- Carries a drone's pusher motor on the printed box in its tail; the motor is removed with it from outside.
- 120 needed a year, for outdoor use.
- All positions are from the motor's axis.
- Motor, behind: four M4 threads on a 30 mm circle at 45°; a 13 mm bearing in the middle of its base; four 9 mm openings for leads and air, 13.5 mm out, level and upright. Its bell, 42 mm across, turns 5.6 mm behind the front of its base.
- Box, ahead: four M3 threads, 10 mm apart across and 47.5 mm apart in height. The middle of its end is open, 30 mm square, with room for the heads of the motor's screws, and so is all that lies over the upright openings.
- The body's outer skin is about 41 mm wide and 59 mm high here; nothing may stand out of it.
- The motor pushes forward with up to 50 N and twists with up to 1.6 N m. Motor and propeller weigh 0.3 kg.

Every feature goes straight through, so this is a flat plate: 3 mm 6061-T6, laser-cut, deburred and anodised.

Its outline is that of the room inside the skin, about 40 × 58 mm, so it stays within the body's lines. Thrust presses it onto the box, and the four M3 screws mainly take torque, 16 N each.

The M3 holes are 3.4 mm. Where they stand, 5.5 mm screw heads pass the turning bell by 0.5 mm, so they can be undone with the motor in place.

The motor's screws get 4.5 mm holes. A 13 mm hole lies over the bearing, and four 9 mm windows line up with those in the motor's base, for leads and cooling air. The web between the middle hole and a window is 2.5 mm; the narrowest, between a level window and the plate's edge, is about 2 mm.

The model, in OpenSCAD:

```openscad
// Firewall. The motor's axis stands at x = 0, y = 160 (PUSHER_Z); y points up.

$fn = 96;

POD_WALL = 1.0;
BOND = 0.1;  // glue line between a skin and what lies in it
SEAM = 0.1;  // half the glue line between two pieces that butt
PLATE = 3;
CLEAR_3 = 3.4;  // clearance holes by screw size
CLEAR_4 = 4.5;
INCIDENCE = 2;  // the chord plane, and its height at y = 0
WING_Z = 182;
// one side of an aerofoil: slope, knee, nose; a curve from the nose to the knee, then straight
WING_FOIL = [[0.18, 0.62, 0.045], [0.04, 0.25, 0.022]];  // upper and lower; 12% thick
TRAILING = 0.6;  // half the thickness of a trailing edge
POD_X = 316;
ROOT_TE = 248;
NOSE_Y = -366;
NOSE_Z = 153;
FIREWALL_Y = 372;
PUSHER_Z = 160;
SHELL_END_Y = FIREWALL_Y - PLATE - 0.3;  // the motor box stands proud of the shells
BELLY_Z = 125;
CROWN_Z = 238;
// level between two shares of the length; fullness of the ends
BELLY_PROFILE = [0.22, 0.89, 3];
CROWN_PROFILE = [0.5, 0.5, 2];
// the blended body is faired through these: x, nose, tail, share of the belly's depth, share of the crown's height
POD_ROWS = [
    [0, -368, 402, 1, 1], [17, -361, 388, 1, 0.99], [33, -336, 322, 1, 0.94],
    [49, -289, 284, 1, 0.86], [64, -228, 276, 1, 0.76], [76, -166, 266, 0.9, 0.63],
    [88, -112, 258, 0.62, 0.45], [106, -64, 251, 0.33, 0.25], [136, -32, 248, 0.12, 0.08],
    [170, -12, 248, 0, 0], [205, -1, 248, 0, 0], [242, 7, 248, 0, 0], [279, 14, 248, 0, 0],
    [POD_X, 20, ROOT_TE, 0, 0]
];
POD_STEPS = 32;
ROOM_ROWS = 6;  // the room is lofted as wide as so many rows
OUTLINE_STEPS = 64;  // points on a quarter of the outline
FIREWALL_SCREWS = [10, 47.5];
PUSHER_BEARING = 13;
PUSHER_CIRCLE = 30;  // base: four M4 on a 30 circle
PUSHER_WINDOW_R = 13.5;
PUSHER_WINDOW_D = 9;

// Height of a flank over the chord line at the share s of the chord, in chords.
function ordinate(flank, s) =
    let (slope = flank[0], knee = flank[1], nose = flank[2], t = min(sqrt(s / knee), 1))
    s > knee ? slope * (1 - s)
    : 3 * t * pow(1 - t, 2) * nose
        + 3 * t * t * (1 - t) * slope * (1 - knee / 3)
        + t * t * t * slope * (1 - knee);

function ease(t) = let (c = min(max(t, 0), 1)) c * c * (3 - 2 * c);

function chord(y) = WING_Z - y * tan(INCIDENCE);

// Height of the seam between the pod's shells: the wing's chord line, drooping to the nose and to the pusher.
function seam_z(y) =
    chord(y)
    + (NOSE_Z - chord(NOSE_Y)) * ease(y / NOSE_Y)
    + (PUSHER_Z - chord(FIREWALL_Y)) * ease((y - ROOT_TE) / (FIREWALL_Y - ROOT_TE));

function fullness(s, profile) =
    let (front = profile[0], rear = profile[1], power = profile[2])
    sqrt(max(1 - pow(max((front - s) / front, (s - rear) / (1 - rear), 0), power), 0));

// The rows, led by the first one to starboard.
FAIRED_ROWS = concat([[for (i = [0:4]) (i == 0 ? -1 : 1) * POD_ROWS[1][i]]], POD_ROWS);

// The faired row at u, which counts rows from the centre line, negative to starboard.
function pod_row(u) =
    let (
        k = floor(abs(u)),
        t = abs(u) - k,
        weights = [pow(1 - t, 3), 3 * t * t * t - 6 * t * t + 4, -3 * t * t * t + 3 * t * t + 3 * t + 1, t * t * t],
        row = weights * [for (i = [0:3]) FAIRED_ROWS[k + i]] / 6
    )
    [sign(u) * row[0], row[1], row[2], row[3], row[4]];

// A point of the upper (1) or lower (-1) skin; turn runs from 0 at the nose to 180 at the tail.
function pod_point(u, turn, side) =
    let (
        row = pod_row(u),
        s = (1 - cos(turn)) / 2,
        size = row[2] - row[1],
        y = row[1] + s * size,
        share = side > 0 ? row[4] : row[3],
        level = side > 0 ? CROWN_Z : BELLY_Z,
        flank = side > 0 ? WING_FOIL[0] : WING_FOIL[1],
        profile = side > 0 ? CROWN_PROFILE : BELLY_PROFILE,
        wing = side * pow(1 - share, 2) * (size * ordinate(flank, s) + TRAILING * fullness(s, [0.2, 0.97, 2]))
    )
    [
        row[0],
        y + wing * sin(INCIDENCE),
        seam_z(y) + share * (level - seam_z(y)) * fullness(s, profile) + wing
    ];

// A section from nose to tail, `depth` under the skin, that ends at the seam.
function pod_points(u, side, depth) =
    [for (k = [0:POD_STEPS])
        let (
            step = 0.01,
            turn = 180 * k / POD_STEPS,
            near = min(max(turn, step), 180 - step),
            across = pod_point(u + step, near, side) - pod_point(u - step, near, side),
            along = pod_point(u, near + step, side) - pod_point(u, near - step, side),
            normal = cross(across, along),
            p = pod_point(u, turn, side) - normal / norm(normal) * side * depth,
            seam = seam_z(p[1]),
            rise = k == 0 || k == POD_STEPS ? SEAM : max(side * (p[2] - seam), SEAM)
        )
        [p[0], p[1], seam + side * rise]];

// The slope at the end i of a spline through p at the parameters t; step leads inwards.
function end_slope(t, p, i, step) =
    let (
        j = i + step,
        k = j + step,
        l = k + step,
        a = (p[j] - p[i]) / (t[j] - t[i]),
        b = (p[k] - p[j]) / (t[k] - t[j]),
        c = (p[l] - p[k]) / (t[l] - t[k]),
        ab = (b - a) / (t[k] - t[i]),
        bc = (c - b) / (t[l] - t[j]),
        abc = (bc - ab) / (t[l] - t[i])
    )
    a + ab * (t[i] - t[j]) + abc * ((t[i] - t[j]) * (t[i] - t[k]));

// The slopes from point i on, where the slope before it is r less c times the slope at i.
function inner_slopes(t, p, i, c, r) =
    i == len(p) - 1 ? [end_slope(t, p, i, -1)]
    : let (
        before = t[i] - t[i - 1],
        after = t[i + 1] - t[i],
        pull = 3 * ((p[i] - p[i - 1]) * (after / before) + (p[i + 1] - p[i]) * (before / after)),
        pivot = 2 * (before + after) - after * c,
        next_c = before / pivot,
        next_r = (pull - r * after) / pivot,
        rest = inner_slopes(t, p, i + 1, next_c, next_r)
    )
    concat([next_r - rest[0] * next_c], rest);

// The slopes of a smooth cubic spline at its points.
function slopes(t, p) =
    let (first = end_slope(t, p, 0, 1))
    concat([first], inner_slopes(t, p, 1, 0, first));

// The point of a spline at the share s of its span i.
function spline_point(t, p, m, i, s) =
    p[i] * ((1 + 2 * s) * pow(1 - s, 2))
    + p[i + 1] * (s * s * (3 - 2 * s))
    + (m[i] * (s * pow(1 - s, 2)) - m[i + 1] * (s * s * (1 - s))) * (t[i + 1] - t[i]);

// The first span, from start on, in which a spline passes y.
function span_at(p, y, start = 0) =
    [for (i = [start:len(p) - 2]) if ((p[i][1] > y) != (p[i + 1][1] > y)) i][0];

// The share of the span i at which a spline passes y, by halving.
function share_at(t, p, m, i, y, low = 0, high = 1, n = 40) =
    let (mid = (low + high) / 2)
    n == 0 ? mid
    : (spline_point(t, p, m, i, mid)[1] > y) == (p[i][1] > y) ? share_at(t, p, m, i, y, mid, high, n - 1)
    : share_at(t, p, m, i, y, low, mid, n - 1);

// The sections of the room in the pod, two to a row, from starboard to port.
function pod_room(side) =
    [for (k = [2 - 2 * ROOM_ROWS:2 * ROOM_ROWS - 2]) pod_points(k / 2, side, POD_WALL + BOND)];

// The square of the distance between two sections; their ends weigh more.
function spread(a, b) =
    [for (k = [0:POD_STEPS]) (b[k] - a[k]) * (b[k] - a[k])]
    * [for (k = [0:POD_STEPS]) k == 0 || k == POD_STEPS ? 3 : 1];

// The parameters of the sections, spaced by the distances between them.
function stations(upper, lower) =
    let (
        last = len(upper) - 1,
        gaps = [for (i = [0:last - 1])
            sqrt(spread(upper[i], upper[i + 1]) + spread(lower[i], lower[i + 1]))]
    )
    [for (i = 0, t = 0; i <= last; t = t + (i < last ? gaps[i] : 0), i = i + 1) t];

// A quarter of the section at y, from the centre line out to the seam.
function quarter(y, sections, across) =
    let (
        along = [for (k = [0:POD_STEPS]) k],
        tangents = [for (section = sections) slopes(along, section)],
        middle = 2 * ROOM_ROWS - 2,
        first = span_at(sections[middle], y),
        start = first + share_at(along, sections[middle], tangents[middle], first, y)
    )
    [for (k = [1:OUTLINE_STEPS])
        let (
            v = start + (POD_STEPS - start) * pow(k / OUTLINE_STEPS, 2),
            i = min(floor(v), POD_STEPS - 1),
            row = [for (j = [0:len(sections) - 1])
                spline_point(along, sections[j], tangents[j], i, v - i)],
            m = slopes(across, row),
            span = span_at(row, y, middle),
            p = spline_point(across, row, m, span, share_at(across, row, m, span, y))
        )
        [p[0], p[2]]];

// The room in the pod where a plane across it cuts it, laid flat.
module pod_section(y) {
    crown = pod_room(1);
    belly = pod_room(-1);
    across = stations(crown, belly);
    upper = quarter(y, crown, across);
    lower = quarter(y, belly, across);
    last = OUTLINE_STEPS - 1;
    polygon(concat(
        upper,
        [for (k = [last:-1:0]) lower[k]],
        [for (p = lower) [-p[0], p[1]]],
        [for (k = [last:-1:0]) [-upper[k][0], upper[k][1]]]
    ));
}

module ring(radius, count, start = 0) {
    for (k = [0:count - 1])
        rotate(start + 360 * k / count)
            translate([radius, 0])
                children();
}

module grid(size) {
    for (x = [-1, 1], y = [-1, 1])
        translate([x * size[0] / 2, y * size[1] / 2])
            children();
}

linear_extrude(height = PLATE)
    difference() {
        pod_section(SHELL_END_Y - 2);
        translate([0, PUSHER_Z]) {
            circle(d = PUSHER_BEARING);
            ring(PUSHER_CIRCLE / 2, 4, 45)
                circle(d = CLEAR_4);
            ring(PUSHER_WINDOW_R, 4)  // the phase leads, and cooling air
                circle(d = PUSHER_WINDOW_D);
            grid(FIREWALL_SCREWS)
                circle(d = CLEAR_3);
        }
    }
```
